Three magnetic sensors in a motor need a carrier that joins them to five thin leads.

Measure from the motor's axis and from the board's resting plane. The sensors stand below, at radius 61.1 and angles 0°, -30° and -60°. Each sends up three legs, 0.4 mm square, in a row across the radius at 1.27 mm pitch. The leads have 0.7 mm cores and should be able to leave near either end sensor.

The board rests in two pockets of a fixed hub, with M3 threads at radius 45, at 0° and -60°. The pockets are 9.5 mm wide, with round inner ends about those threads, and open outward. Between them the hub's rim, 96 mm across, rises past the board. A bracket lies 3 mm above the resting plane, and screw heads are 7 mm across and 1 mm high. Stay within radius 67. The supply is 5 V; air reaches 90 °C. 300 a year.

The sensors lie on an arc, so the board is a sector of it: FR4, 1.2 mm thick, etched and routed. With a 1 mm screw head it is 2.2 mm high, 0.8 mm under the bracket.

Its inner edge at radius 48.6 clears the hub's rim by 0.6 mm, and its outer edge is at 64. The straight ends lie 4 mm beyond the middle of the end sensors. Two ears, 8 mm wide, reach into the pockets with 0.75 mm free all round and have 3.2 mm holes for the screws.

Nine 0.7 mm holes take the legs, which measure 0.57 mm across their corners. Five 1 mm holes at 2 mm pitch stand beside each end sensor, so the leads can leave at either end and the other row stays spare. The inside corners beside the ears have a 1 mm radius for the router; there the gap to the hub is least, 0.5 mm at the corners of the pockets' mouths.

The model, in OpenSCAD:

```openscad
// Hall board.

$fn = 96;
RIM_FN = 360;

MOTOR_D = 135.2;
M3_CLEAR = 3.2;
HALL_ANGLES = [0, -30, -60];
HALL_R = 61.1;
HALL_PITCH = 1.27;
POCKET_R = 45;
HALL_BOARD_T = 1.2;
HALL_BOARD_R = [48.6, 64];
HALL_EAR_R = 4;
HALL_CORNER = 1.5;
HALL_INSIDE_CORNER = 1;
HALL_LEG_HOLE = 0.7;
HALL_WIRE_HOLE = 1;
HALL_ROW_FROM = 51;
HALL_ROW_PITCH = 2;
HALL_ROW_OFFSET = 5.6;

FIRST = HALL_ANGLES[0];
LAST = HALL_ANGLES[len(HALL_ANGLES) - 1];

// The point x, y turned about the axis.
function turned(x, y, angle) =
    [x * cos(angle) - y * sin(angle), x * sin(angle) + y * cos(angle)];

function in_row(count, pitch) =
    [for (k = [0 : count - 1]) (k - (count - 1) / 2) * pitch];

// The five lead holes beside the board's first or last sensor, from the inside out.
module hall_row(angle, offset) {
    rotate(angle)
        for (k = [0 : 4])
            translate([HALL_ROW_FROM + k * HALL_ROW_PITCH, offset])
                circle(d = HALL_WIRE_HOLE);
}

module ear() {
    hull()
        for (x = [POCKET_R, POCKET_R + 2 * HALL_EAR_R])
            translate([x, 0])
                circle(HALL_EAR_R);
}

module sector() {
    intersection() {
        difference() {
            circle(HALL_BOARD_R[1], $fn = RIM_FN);
            circle(HALL_BOARD_R[0], $fn = RIM_FN);
        }
        polygon([
            [0, 0],
            [0, HALL_EAR_R],
            [MOTOR_D, HALL_EAR_R],
            turned(MOTOR_D, -HALL_EAR_R, LAST),
            turned(0, -HALL_EAR_R, LAST)
        ]);
    }
}

module hall_board_outline() {
    // inside corners, where the ears meet the inner rim
    offset(r = -HALL_INSIDE_CORNER) offset(delta = HALL_INSIDE_CORNER)
        // corners on the outer rim
        offset(r = HALL_CORNER) offset(delta = -HALL_CORNER)
            union() {
                sector();
                for (angle = [FIRST, LAST])
                    rotate(angle) ear();
            }
}

linear_extrude(HALL_BOARD_T)
    difference() {
        hall_board_outline();

        for (angle = [FIRST, LAST])
            rotate(angle)
                translate([POCKET_R, 0])
                    circle(d = M3_CLEAR);

        for (angle = HALL_ANGLES, y = in_row(3, HALL_PITCH))
            rotate(angle)
                translate([HALL_R, y])
                    circle(d = HALL_LEG_HOLE);

        hall_row(FIRST, -HALL_ROW_OFFSET);
        hall_row(LAST, HALL_ROW_OFFSET);
    }
```
